Each arm of a six-rotor drone needs a beam between its hinge socket and its motor mount, with the motor's leads inside. The yearly need is 1,200.

Measured from the beam's inner end:
- The socket's bore is 30.2 mm and holds the first 40 mm. M3 pegs enter from both sides at 24 mm.
- The mount's bore is 30.2 mm and holds from 343 to 383 mm, where its floor is. M3 pegs enter from both sides at 350 and 359 mm, and from above at 351 and 367 mm.
- Both ends are bonded into their bores as well as pegged.
- The leads lie in a loose coil 26 mm across.
- The rotor, 443 mm out, lifts with up to 98 N and twists about its upright axis with up to 3 N·m.
- Every gram is carried in flight. Rain and spray reach the outside.

The bores call for a 30 mm round tube, 383 mm long, and the coil of leads needs more than 26 mm inside. That leaves the wall and the material to choose.

Bending is greatest at the socket's mouth, 403 mm from the rotor. With a 1 mm wall the section modulus is 639 mm³, so the stress is 98 × 403 / 639 = 62 MPa, far under the yield of 6061-T6. The inside is 28 mm. A tube weighs about 94 g; a 2 mm wall would add over 0.5 kg to the six arms.

Drawn tube is sawn to length and drilled in a jig, with no other shaping. The peg holes are 3.2 mm. Those at the sides lie where upward bending stresses the wall least. The two upper holes pierce one wall only and lie near the rotor, where the moment is small. Anodising protects the surface.

CAD program (OpenSCAD, mm):

```openscad
// Arm tube, along z from its inner end at z = 0; its upper side faces -x.

$fn = 96;

PEG_HOLE = 3.2;
HINGE_R = 200;  // from the drone's centre to the socket's hinge face
MOTOR_R = 650;
TUBE_D = 30;
TUBE_WALL = 1;
GRIP = 40;
// screws at the socket's sides, the mount's sides and its top, from the mouth
PEG_X = [16];
COLLAR_PEG_X = [7, 16];
CROWN_X = [8, 24];
FLANGE_L = 7;
COLLAR_X = -100;
TUBE_X = HINGE_R + FLANGE_L;
TUBE_L = MOTOR_R + COLLAR_X + GRIP - TUBE_X;
eps = 0.01;

module tube(d, wall, length) {
    linear_extrude(length)
        difference() {
            circle(d / 2);
            circle(d / 2 - wall);
        }
}

TUBE_HOLES = concat(
    [for (x = PEG_X) GRIP - x],
    [for (x = COLLAR_PEG_X) TUBE_L - GRIP + x]
);
CROWN_HOLES = [for (x = CROWN_X) TUBE_L - GRIP + x];

difference() {
    tube(TUBE_D, TUBE_WALL, TUBE_L);
    for (z = TUBE_HOLES)
        translate([0, 0, z])
            rotate([90, 0, 0])
                cylinder(d = PEG_HOLE, h = TUBE_D + 2 * eps, center = true);
    for (z = CROWN_HOLES)
        translate([0, 0, z])
            rotate([0, -90, 0])
                cylinder(d = PEG_HOLE, h = TUBE_D / 2 + eps);
}
```
